Along each long side of a robot's base, a gap of 20 mm remains between the tops of the posts and the deck above. Fill it with a piece that carries the deck's edge and serves as the visible rim above the side panel.

Take the first post's thread as x = 0. M5 threads stand in the posts at x = 0, 14, 150 and 320 mm, and the deck's screws come down through your piece into them. The panel's outer face lies 12 mm outside the line of threads, and the rim should be flush with it. A front cover ends at x = -7; at x = 331 the side bends inward.

The battery slides out below, between the posts at 150 and 320, so nothing may hang down there. When someone leans on the deck's edge, 200 N can bear midway between those posts. Make 24 a year, for either side of the robot.

The gap is 20 mm high, so stock 20 x 20 box tube fits it without machining. I saw it 334.5 mm long, which leaves 0.5 mm to the front cover and 3 mm to the bend, and paint it black as the rim.

With 2 mm walls in 6063-T6, the load on the edge gives 200 × 170/4 = 8,500 N mm over a section of 787 mm³, or 11 MPa. The tube needs no support between the posts, and the battery's way stays free.

Four 5.5 mm holes go through both walls. They lie 2 mm inward of the tube's middle, which puts its outer face 12 mm from the threads and flush with the panel. Since the holes go right through, the same rail turned over fits the other side.

The model, in build123d:

```python
"""Side rail."""

from functools import cache
from build123d import *

X, Y, Z = Vector(1, 0, 0), Vector(0, 1, 0), Vector(0, 0, 1)
CUT = Mode.SUBTRACT
CLEAR = {2.5: 2.9, 3: 3.4, 4: 4.5, 5: 5.5, 6: 6.6, 8: 9}
SKIN = 2
NOSE = -138
FLANK = 158
TAPER = 225
TAIL = 410
NOSE_R = 12
NOSE_RETURN = -113
BAR = 20
RAIL_WALL = 2
RAIL_R = 1.5
POST_Y = FLANK - BAR / 2
CORNER_POST_X, CORNER_SCREW, POST_X = NOSE + NOSE_R + BAR, 14, (44, 214)
TAIL_POST_X = TAIL - BAR / 2
POST_FEET = [(x, s * POST_Y) for x in (CORNER_POST_X, *POST_X) for s in (-1, 1)] + [(TAIL_POST_X, 0)]


def rods(points, way, d, length, mode=Mode.ADD):
    """Cylinders that start at the points and run along way."""
    with Locations(*[Plane(Vector(p), z_dir=way) for p in points]):
        Cylinder(d / 2, length, align=(Align.CENTER, Align.CENTER, Align.MIN), mode=mode)


def holes(points, way, d, depth):
    rods(points, way, d, depth, CUT)


def outline(corners):
    """A face through corners in space; a fourth number rounds that corner."""
    face = Face(Wire.make_polygon([Vector(c[:3]) for c in corners]))
    for c in corners:
        if len(c) > 3:
            face = face.fillet_2d(c[3], [min(face.vertices(), key=lambda v: (Vector(v) - Vector(c[:3])).length)])
    return face


def prism(axis, corners, span, mode=Mode.ADD):
    """An outline in the two other coordinates (a third number rounds a corner), extruded along x, y or z."""
    k = "xyz".index(axis)
    face = outline([(*c[:k], span[0], *c[k:]) for c in corners])
    extrude(face, span[1] - span[0], dir=(X, Y, Z)[k], mode=mode)


def rounded_box(w, h, r, u=0, v=0):
    return [(u + a * w / 2, v + b * h / 2, r) for a, b in ((-1, -1), (1, -1), (1, 1), (-1, 1))]


DECK_SCREWS = POST_FEET[:-1] + [(CORNER_POST_X + CORNER_SCREW, s * POST_Y) for s in (-1, 1)]


@cache
def make_side_rail():
    """Box tube whose outer face is the black rim over the side panel.
    The first post's thread, the brief's x = 0, is at x = -106 here. The threads stand on y = 0, +y is outward, and z = 0 is the tube's middle."""
    with BuildPart() as p:
        prism("x", rounded_box(BAR, BAR, RAIL_R, SKIN, 0), (NOSE_RETURN + 0.5, TAPER - 3))
        prism("x", rounded_box(BAR - 2 * RAIL_WALL, BAR - 2 * RAIL_WALL, 0.3, SKIN, 0), (NOSE_RETURN, TAPER), CUT)
        holes([(x, 0, BAR / 2) for x, y in DECK_SCREWS if y > 0], -Z, CLEAR[5], BAR)
    return p.part


result = make_side_rail()
```
